- Face of a 430 mm wide receiver, z 15.5 to 147.5. Datum: x from centre, z from shelf, depth from face.
- Keys, standing 1 mm proud: 17 of 14x7.5, pitch 15, about (−7, 69.5); 10 of 12.5x7, pitch 13.5, (−97.5, 45); 5 of 16.5x7.5, pitch 17.5, (−121.5, 33); one 22x7.5, (−41.5, 33); 8 of 21x20, pitch 22, (63.5, 39); pad 36x22, (94.5, 109.5); power 22.5x12, (−189.5, 120); round 5.5: (109.5, 86), (−152.5, 68/86), (131.5, 68/86).
- Window 255x56x3: (−7, 102.5); display behind it 143x30, (−27, 107.5). Sensor: (−119, 97). Lamps 3: (59.5, 94/105/116), (131.5, 77), (−67.5, 34.5).
- Knobs: 48, (168, 103.5); 10, (195.5, 65); 16, (−189.5, 66.5). The large knob's control is nutted to the panel by its 9 mm bush, with a 2.2 mm locating lug at (176, 103.5). Headphone bush 9: (−189.5, 43). Phono barrels 8.3: x 164/179.5/195, z 41.5.
- Boards at depth 18, screwed on; key strips clamped at depth 7.
- Frame: M3, x 0/±120, depth 40, z 18 and 139.
- Cover edge at depth 28.
- 60,000 yearly.

Dozens of openings, and supports for two boards and eight key strips, call for one injection moulding. I use flame-retardant ABS with an even 2.5 mm wall and 1 degree of draft on most faces.

Bosses just under 6 mm across reach depth 18 and take 2.6 mm thread-forming screws in 2.1 mm pilots. Those for the keys have thin fins up to depth 7, so a strip is clamped between fin and board.

Neighbouring keys in a row share one opening, because 1 mm between caps is too little for a plastic web. The window lies in a 2 mm recess and the large knob's skirt in a round well.

Three tongues below the frame's floor and three channels on its upper shelf take the M3 screws. Their holes run across the mould's pull and need two slides. Ledges reaching 3 mm behind the rear rim support the cover's edge. Below z 32 the face leans back 14 degrees.

CAD program (FreeCAD, mm):

```python
"""Front panel. Here y is the height above the shelf that the receiver stands on (the brief's z), and z points out of the face, so depth is -z."""

import math
import FreeCAD as App
import Part
from FreeCAD import Vector

WIDTH = 430
HEIGHT = 147.5
FLOOR_Z = 18
COVER_T = 0.76
BEND_R = 1.5
M3_CLEAR = 3.6
WALL, DRAFT, PANEL_DEPTH, PANEL_Z = 2.5, 1, 28, 15.5
CREASE_Z, CHIN_ANGLE, RECESS, BEVEL = 32, 14, 2, 50
RECESSES = [((-7, 97.75), 257, 66.5), ((-7, 39.75), 320, 23.5)]
DISPLAY, DISPLAY_SIZE, SENSOR = (-27, 107.5), (143, 30), (-119, 97)
LAMPS = [(59.5, 116), (59.5, 105), (59.5, 94), (131.5, 77), (-67.5, 34.5)]
VOLUME, BALANCE, SELECTOR, PHONES = (168, 103.5), (195.5, 65), (-189.5, 66.5), (-189.5, 43)
INPUTS = [(179.5 + i * 15.5, 41.5) for i in (-1, 0, 1)]
VOLUME_D = 48
BALANCE_D = 10
SELECTOR_D = 16
SWEEP, SCALE_R, SCALE_DOTS, SELECTOR_STOPS = 300, 27.5, 41, (-60, -30, 0, 30)  # all speakers off, A, B, and A in series with B
BUSH_D = 9
TAB_X, TAB_Y, TAB_END, SHELF_Z = (-120, 0, 120), 40, 46, 139
TAB_DRAFT = 0.55
BOSS_D, PILOT_D, BOARD_Y = 6, 2.1, 18
INPUT_BOSSES = [(157.5, 55), (203, 53), (157.5, 28.5), (203, 28.5)]
KEY_GAP = 1
ROUND_KEY_D = 5.5
ARM_Y = 7
RAIL_W = 3
EYE_D = 9.2
SHORT_ARM, ROUND_ARM, LONG_ARM = 6.5, 7.5, 11
CURSOR, CURSOR_SIZE, MODE_KEY = (94.5, 109.5), (36, 22), (15, -23.5)


def dial(centre, radius, angle):
    """The point at so many degrees clockwise from twelve o'clock."""
    return centre[0] + radius * math.sin(math.radians(angle)), centre[1] + radius * math.cos(math.radians(angle))


def on_rail(height, arm):
    """The distance from the middle of a key to the middle of its rail."""
    return height / 2 + arm + RAIL_W / 2


KEY_ROWS = [  # middle, width with the gaps, height
    ((-7, 69.5), 17 * 15, 7.5),  # sound keys
    ((-97.5, 45), 10 * 13.5, 7),  # preset keys
    ((-97.5 - 24, 33), 5 * 17.5, 7.5),  # tuner keys
    ((-97.5 + 56, 33), 23, 7.5),
    ((63.5, 39), 8 * 22, 20),  # source keys
    (CURSOR, CURSOR_SIZE[0] + KEY_GAP, CURSOR_SIZE[1]),  # cursor keys
    ((SELECTOR[0], 120), 23.5, 12),  # power key
]
PAIR_KEYS = [(x, 77 + y) for x in (-152.5, 131.5) for y in (-9, 9)]
ROUND_KEYS = PAIR_KEYS + [(CURSOR[0] + MODE_KEY[0], CURSOR[1] + MODE_KEY[1])]


def cursor_eyes():
    h = CURSOR_SIZE[1]
    side = MODE_KEY[0] + on_rail(ROUND_KEY_D, ROUND_ARM)
    top = (h + KEY_GAP) / 4 + on_rail((h - KEY_GAP) / 2, LONG_ARM)
    low = -(h + KEY_GAP) / 4 - on_rail((h - KEY_GAP) / 2, SHORT_ARM)
    return [(CURSOR[0] + x, CURSOR[1] + y) for x, y in ((-side, top), (side, top), (-side, low), (side, -14))]


pair_eye = on_rail(ROUND_KEY_D, ROUND_ARM) + 3.4
KEY_BOSSES = (
    [(-7 + x, 69.5 + on_rail(7.5, SHORT_ARM)) for x in (-112.5, -52.5, 7.5, 67.5, 97.5)]
    + [(-97.5 + x, 45 + on_rail(7, SHORT_ARM)) for x in (-54, 0, 54)]
    + [(-97.5 + x, 33 - on_rail(7.5, SHORT_ARM) + 4) for x in (-73.5, 32)]
    + [(63.5 + x, 39 + on_rail(20, LONG_ARM) - 1) for x in (-55, 11, 55)]
    + cursor_eyes()
    + [(x, 77 + y) for x in (-152.5 - pair_eye, 131.5 + pair_eye) for y in (-5, 5)]
    + [(SELECTOR[0] + x, 120 - on_rail(12, LONG_ARM) - 3.4) for x in (-6, 6)]
)


def rounded(at, w, h, r, z=0):
    """A rectangular wire about a middle point, with round corners if r is not 0."""
    x, y = w / 2 - r, h / 2 - r
    corners = [Vector(at[0] + sx * x, at[1] + sy * y, z) for sx, sy in ((1, 1), (-1, 1), (-1, -1), (1, -1))]
    if r == 0:
        return Part.makePolygon(corners + corners[:1])
    arcs = [Part.makeCircle(r, c, Vector(0, 0, 1), 90 * i, 90 * i + 90) for i, c in enumerate(corners)]
    edges = []
    for arc, following in zip(arcs, arcs[1:] + arcs[:1]):
        start = arc.valueAt(arc.LastParameter)
        end = following.valueAt(following.FirstParameter)
        edges += [arc, Part.makeLine(start, end)]
    return Part.Wire(edges)


def tapered(at, w, h, r, z1, z2, taper):
    """A block with its full outline at z1, narrowing with its draft to z2."""
    d = abs(z2 - z1) * math.tan(math.radians(taper))
    ends = [rounded(at, w, h, r, z1), rounded(at, w - 2 * d, h - 2 * d, max(r - d, 0), z2)]
    return Part.makeLoft(ends, True, True)


def inward(at, w, h, depth, taper, start=0, r=0):
    """An outline on the front, run into the panel from a starting depth and narrowing with its draft."""
    return tapered(at, w, h, r, -start, -start - depth, taper)


def cones(points, z, r1, r2, height):
    """Upright cones with their lower ends at z."""
    return [Part.makeCone(r1, r2, height, Vector(x, y, z)) for x, y in points]


def panel_body(inset=0):
    """The solid front panel, or with a wall's inset the room inside it."""
    body = tapered(
        (0, (HEIGHT + PANEL_Z) / 2), WIDTH - 2 * inset, HEIGHT - PANEL_Z - 2 * inset,
        max(BEND_R + COVER_T - inset, 1), -PANEL_DEPTH, -inset, DRAFT,
    )
    chin = Part.makeBox(WIDTH + 70, 200, 50, Vector(-(WIDTH + 70) / 2, -100, -inset))
    chin = chin.rotated(Vector(0, 0, 0), Vector(1, 0, 0), CHIN_ANGLE).translated(Vector(0, CREASE_Z, 0))
    body = body.cut(chin)
    flare = RECESS * math.tan(math.radians(BEVEL)) + inset / 2
    for at, w, h in RECESSES:
        body = body.cut(inward(at, w + 2 * flare, h + 2 * flare, RECESS, BEVEL, inset, flare + 1.5))
    return body.cut(cones([VOLUME], -inset - RECESS, VOLUME_D / 2 + 0.5 + inset, VOLUME_D / 2 + 0.7 + inset, RECESS))


bosses, thick, ledge = KEY_BOSSES + INPUT_BOSSES, RECESS + WALL + 1, COVER_T + 0.1

# bosses, with fins that the key strips sit on
room = panel_body(WALL)
room = room.cut(cones(bosses, -BOARD_Y, BOSS_D / 2 - 0.2, BOSS_D / 2 - 0.03, BOARD_Y - WALL))
room = room.cut([inward(at, EYE_D, 1.4, ARM_Y - WALL, DRAFT, WALL) for at in KEY_BOSSES])
panel = panel_body().cut(room)
panel = panel.cut(cones(bosses, -BOARD_Y, PILOT_D / 2, PILOT_D / 2 - 0.13, BOARD_Y - RECESS - WALL))

# ledges under the cover's edge
top_ledge = inward((0, HEIGHT - ledge - 0.75), WIDTH - 12, 1.5, 3, DRAFT, PANEL_DEPTH)
side_ledges = [
    inward((s * (WIDTH / 2 - ledge - 0.75), (HEIGHT + PANEL_Z) / 2), 1.5, HEIGHT - PANEL_Z - 12, 3, DRAFT, PANEL_DEPTH)
    for s in (-1, 1)
]
panel = panel.fuse([top_ledge] + side_ledges)

# channels that rest on the frame's upper shelf
length = TAB_END - WALL
spread = length * math.tan(math.radians(TAB_DRAFT))
channels = []
for x in TAB_X:
    channel = inward((x, SHELF_Z - 0.3 + 6.8 / 2), 15, 6.8, length, TAB_DRAFT, WALL)
    slot = tapered(
        (x, SHELF_Z - 0.3 + 2.2 + 6 / 2), 11 + 2 * spread, 6 + 2 * spread, 0, -TAB_END, -WALL, TAB_DRAFT
    )
    channels.append(channel.cut(slot))
panel = panel.fuse(channels)

# tongues under the frame's floor
tongues = [
    inward((x, (PANEL_Z + FLOOR_Z) / 2), 20, WALL, TAB_END - PANEL_DEPTH, TAB_DRAFT, PANEL_DEPTH) for x in TAB_X
]
panel = panel.fuse(tongues)

# the screw holes of the panel's lower and upper tabs, run out both ways
for y, way in ((FLOOR_Z + 1, -1), (SHELF_Z - 1, 1)):
    pins = [Part.makeCylinder(M3_CLEAR / 2, 60, Vector(x, y, -TAB_Y), Vector(0, way, 0)) for x in TAB_X]
    panel = panel.cut(pins)

# openings for the keys, the display, the sensor, the lamps, the jacks and the knobs
grow = KEY_GAP / 2 + 0.1
for middle, w, h in KEY_ROWS:
    panel = panel.cut(inward(middle, w - KEY_GAP + 2 * grow, h + 2 * grow, thick, DRAFT))
for at, size, r in ((DISPLAY, DISPLAY_SIZE, 2), (SENSOR, (10, 9), 1)):
    panel = panel.cut(inward(at, size[0], size[1], thick, DRAFT, r=r))
for points, d in ((ROUND_KEYS, ROUND_KEY_D + 2 * grow), (LAMPS, 3.8), (INPUTS, 10.5), ([VOLUME], BUSH_D + 0.4),
                  ([BALANCE], BALANCE_D + 1.2), ([SELECTOR], SELECTOR_D + 1.2), ([PHONES], BUSH_D + 0.8),
                  ([dial(VOLUME, 8, 90)], 2.6)):
    panel = panel.cut(cones(points, -thick, d / 2 - thick * math.tan(math.radians(DRAFT)), d / 2, thick))
panel = panel.cut(cones(PAIR_KEYS, -1, 3.2, 4.2, 1)).cut(cones([PHONES], -1, 4.8, 6, 1))

# field of the input jacks, and the marks that the knobs are read by
field = Part.Face(rounded(INPUTS[1], 46, 13.5, 1.5)).extrude(Vector(0, 0, -0.4))
marks = (
    [dial(VOLUME, SCALE_R, SWEEP * (i / (SCALE_DOTS - 1) - 0.5)) for i in range(SCALE_DOTS)]
    + [dial(SELECTOR, SELECTOR_D / 2 + 2.5, a) for a in SELECTOR_STOPS]
    + [dial(BALANCE, BALANCE_D / 2 + 2.5, 0)]
)
panel = panel.cut(field).cut([Part.makeCylinder(0.6, 0.4, Vector(x, y, -0.4)) for x, y in marks])

result = panel.removeSplitter()
Part.show(result)
```
